A drive wheel's suspension spring needs a seat at each end, and one design should serve both ends.

- Spring: 28 mm outside, 3.5 mm wire, closed ends. It presses with 208 N at rest and 269 N at full travel.
- Lower end: the top edge of a swinging steel arm, only 12 mm wide, with a 7 mm hole on the spring's axis.
- Upper end: a 4 mm plate with a 7 mm through hole. Below that plate the seat lies in a 29 mm hole.
- The arm tilts 6 degrees each way from square to the spring. It also carries the spring's lower end up to 4.5 mm sideways, to the side to which the lower seat then leans. The upper end stays where it is, and the spring is then 74 mm long.
- The seat must stay in place while the spring is being fitted.
- Quantity: 40 a year, two springs to a robot.

The seat has to centre the spring, spread its force beyond a 12 mm edge, and stay put by itself. It is all round, so I turn it from 6061 aluminium.

A 7.04 mm pilot presses into the 7 mm hole. It is 3.5 mm long, so it does not come through the 4 mm plate. The flange is 28 mm across, as wide as the spring, and passes the 29 mm hole. It is 3 mm thick. About a third of the 269 N lies beyond each side of the arm, some 4 mm out, and bends the flange to about 10 MPa even if the nose is ignored.

The nose is 20 mm across at its root, 0.5 mm clear of the wire all round. From 6 mm up it tapers to 16 mm at its end, 16 mm above the arm. At full travel the lower seat leans 6 degrees one way, and the 4.5 mm of sideways movement leans the 74 mm spring 3.5 degrees the other way. Over the 13 mm of nose above the flange, these 9.5 degrees bring that end 2.2 mm nearer the wire, and it has 2.5 mm of room.

CAD program (FreeCAD, mm):

```python
"""Spring seat."""

import FreeCAD as App
import Part
from FreeCAD import Vector

SEAT_T = 3
SEAT_H = 16
SPRING_D = 28
SPRING_WIRE = 3.5


def turned(profile):
    """A body of revolution about z through points (radius, z)."""
    points = [Vector(r, 0, z) for r, z in profile]
    half = Part.Face(Part.makePolygon(points + points[:1]))
    return half.revolve(Vector(0, 0, 0), Vector(0, 0, 1), 360)


SEAT_PILOT = 7
SEAT_NOSE = SPRING_D / 2 - SPRING_WIRE - 0.5
SPRING_SEAT = [(0, -3.5), (3.1, -3.5), ((SEAT_PILOT + 0.04) / 2, -3), ((SEAT_PILOT + 0.04) / 2, 0), (SPRING_D / 2, 0), (SPRING_D / 2, SEAT_T),
               (SEAT_NOSE, SEAT_T), (SEAT_NOSE, 6), (8, SEAT_H), (0, SEAT_H)]

result = turned(SPRING_SEAT)
Part.show(result)
```
